A 2.2 kg battery lies flat in a steel tray on a vehicle without springs, and something must keep it there over kerbs; reckon with 5 g, about 110 N upward. The pack is 300 mm long, 78 wide and 46 high. Squeezed foam, 2 mm thick, lies between it and your piece on top and at one end. The top pads are 40 mm long and centred 126 mm either side of the middle.

The tray's floor is the datum. It has two holes for M6 bolts, 166 mm from the middle at either end, and stops 179 mm from the middle at one end. The mechanic takes the battery out often, with bare hands. It gets wet. The shop's tumbling drum takes pieces up to 300 mm. Quantity: 100 a year.

Two bolts in line with the pack's length suggest one strap over the top, with a foot at each end. It is 2 mm S235, zinc plated, cut by laser and bent; that needs no tool of its own.

Inside it is 302 long and 48 high, the pack plus one layer of foam each way. The foam takes up the tolerance and stops rattle. The top pads sit close to the legs, so the long middle sees only 55 N × 25 mm = 1.4 N m, which gives about 80 MPa in a strap 25 mm wide.

The feet are 24 mm long with 6.6 mm holes, and the whole strap measures 354 mm, so it ends 2 mm inside the tray. That is too long for the drum. Its edges are therefore brushed in the flat blank and broken by 0.3 mm, for the hands that lift it.

The model, in OpenSCAD:

```openscad
// Hold-down.

$fn = 96;

EDGE_BREAK = 0.3; // on cut edges that a hand meets
TRAY_T = 2;
BATTERY = [78, 300, 46];
STRAP_W = 25;
STRAP_FOOT = 24;
STRAP_HOLE = 6.6;
FOAM_T = 2;
STRAP_SPAN = BATTERY[1] + FOAM_T;
STRAP_H = BATTERY[2] + FOAM_T;
STRAP_BOLT_Y = STRAP_SPAN / 2 + TRAY_T + 13;

leg = STRAP_SPAN / 2;
end = STRAP_SPAN / 2 + TRAY_T + STRAP_FOOT;
t = TRAY_T;
eps = 0.01;

module bore(places, d, low, high) {
    for (p = places)
        translate([p[0], p[1], low - eps])
            cylinder(d = d, h = high - low + 2 * eps);
}

// Cross-section of the sheet: thickness along x, width along y, corners broken.
module section() {
    hull() {
        translate([0, -STRAP_W / 2 + EDGE_BREAK])
            square([t, STRAP_W - 2 * EDGE_BREAK]);
        translate([EDGE_BREAK, -STRAP_W / 2])
            square([t - 2 * EDGE_BREAK, STRAP_W]);
    }
}

// Straight run of sheet, from the origin towards -y.
module run(length) {
    rotate([90, 0, 0])
        linear_extrude(height = length)
            section();
}

// Quarter bend about the origin, with inner radius t.
module bend() {
    rotate_extrude(angle = 90)
        translate([t, 0])
            section();
}

// Foot, with the edges of its free end broken too.
module foot() {
    start = leg + 2 * t - eps;
    hull() {
        translate([start, 0, 0])
            rotate([0, 0, 90])
                run(end - EDGE_BREAK - start);
        translate([end - EDGE_BREAK, EDGE_BREAK, -STRAP_W / 2])
            cube([EDGE_BREAK, t - 2 * EDGE_BREAK, STRAP_W]);
    }
}

// The bent sheet, with its side view in the XY plane.
module sheet() {
    translate([-(leg - t) - eps, STRAP_H, 0])
        rotate([0, 0, 90])
            run(2 * (leg - t + eps));
    for (side = [0, 1])
        mirror([side, 0, 0]) {
            translate([leg - t, STRAP_H - t, 0])
                bend();
            translate([leg, STRAP_H - t + eps, 0])
                run(STRAP_H - 3 * t + 2 * eps);
            translate([leg + 2 * t, 2 * t, 0])
                rotate([0, 0, 180])
                    bend();
            foot();
        }
}

module strap() {
    difference() {
        rotate([90, 0, 90])
            sheet();
        bore([[0, -STRAP_BOLT_Y], [0, STRAP_BOLT_Y]], STRAP_HOLE, 0, t);
    }
}

strap();
```
